We want all the electrical equipment of a wall cabinet on one carrier that is built up on the bench and then dropped in. Coordinates run from the middle of the cabinet's back, x right and y up.

The carrier goes in through a 196 × 266 opening and must leave the cabinet's keyholes at x ±85 free: the wall screws' heads enter at y -124 and 121, and the screws then sit 7 mm higher, at y -117 and 128. It rests 5 mm off the cabinet's back on four M4 nuts at x ±80, y -94 and 96. An M5 earth stud comes through at (-51, -59) and must make electrical contact with it.

On its front it carries:
- a breaker rail, on M4 screws at (-12, -59) and (34, -59);
- a circuit board, on four clinched spacers with 5.4 mm barrels at x ±57, y 6 and 90;
- a cover with flanges out to x ±87 and up to y 108.5, on M4 screws at (±80, 1) and on the upper two cabinet nuts.

A breaker is snapped on and off by hand. Nobody can hold a nut behind. Volume: 3,000 a year.

Earth contact decides the surface: bare galvanised steel conducts under a toothed washer, where paint would have to be masked. The plate is 1.5 mm DX51D, punched on a turret press, which also forms the threads' collars.

With no access behind, the rail and cover screws need threads in the plate itself. Plain 1.5 mm sheet gives only two turns of M4. Collars drawn 1.4 mm out at the back make it 2.9 mm, or four turns, and still fit in the 5 mm gap.

The outline is 174 × 215 with 3 mm corners. It matches the cover's flanges, passes the opening with 11 mm to spare at each side, and stops short of the wall screws. The holes over the cabinet's nuts are 4.5 mm and the stud's hole is 6 mm, so the plate drops on without force. Two further M4 collars sit at (-37.5, -29) and (-20.5, -29).

The model, in FreeCAD:

```python
"""Mounting plate."""

import FreeCAD as App
import Part
from FreeCAD import Vector

M4_HOLE = 4.5
PLATE, PLATE_T, PLATE_R, PLATE_Y = (174, 215), 1.5, 3, 1
COLLAR_H = 1.4
SCREW_XS, SCREW_INSET = (-80, 80), 12.5
LOWER_SCREWS = [(x, PLATE_Y - PLATE[1] / 2 + SCREW_INSET) for x in SCREW_XS]
UPPER_SCREWS = [(x, PLATE_Y + PLATE[1] / 2 - SCREW_INSET) for x in SCREW_XS]
SPARE_HOLES = [(-37.5, -29), (-20.5, -29)]
RAIL_X = 11
RAIL_Y = -59
RAIL_PITCH = 46
RAIL_SCREWS = [(RAIL_X + s * RAIL_PITCH / 2, RAIL_Y) for s in (-1, 1)]
STUD = (-51, RAIL_Y)
STUD_HOLE = 6
COVER_SCREWS = [(x, PLATE_Y) for x in SCREW_XS]
BOARD_Y = 48
BOARD_HOLES = [(x, y) for x in (-57, 57) for y in (-42, 42)]
SPACERS = [(x, BOARD_Y + y) for x, y in BOARD_HOLES]
SPACER_D = 5.4


def hole(x, y, d):
    """A cutter through the plate and its collars."""
    return Part.makeCylinder(d / 2, PLATE_T + COLLAR_H + 2, Vector(x, y, -COLLAR_H - 1))


plate = Part.makeBox(PLATE[0], PLATE[1], PLATE_T, Vector(-PLATE[0] / 2, PLATE_Y - PLATE[1] / 2, 0))
plate = plate.makeFillet(PLATE_R, [e for e in plate.Edges if e.BoundBox.ZLength > PLATE_T / 2])

# collars at the back, tapped M4
tapped = COVER_SCREWS + RAIL_SCREWS + SPARE_HOLES
collars = [Part.makeCylinder((4 + PLATE_T) / 2, COLLAR_H, Vector(x, y, -COLLAR_H)) for x, y in tapped]
plate = plate.multiFuse(collars).removeSplitter()

holes = [hole(x, y, 4) for x, y in tapped]
for places, d in ((LOWER_SCREWS + UPPER_SCREWS, M4_HOLE), (SPACERS, SPACER_D), ([STUD], STUD_HOLE)):
    holes += [hole(x, y, d) for x, y in places]

result = plate.cut(holes)
Part.show(result)
```
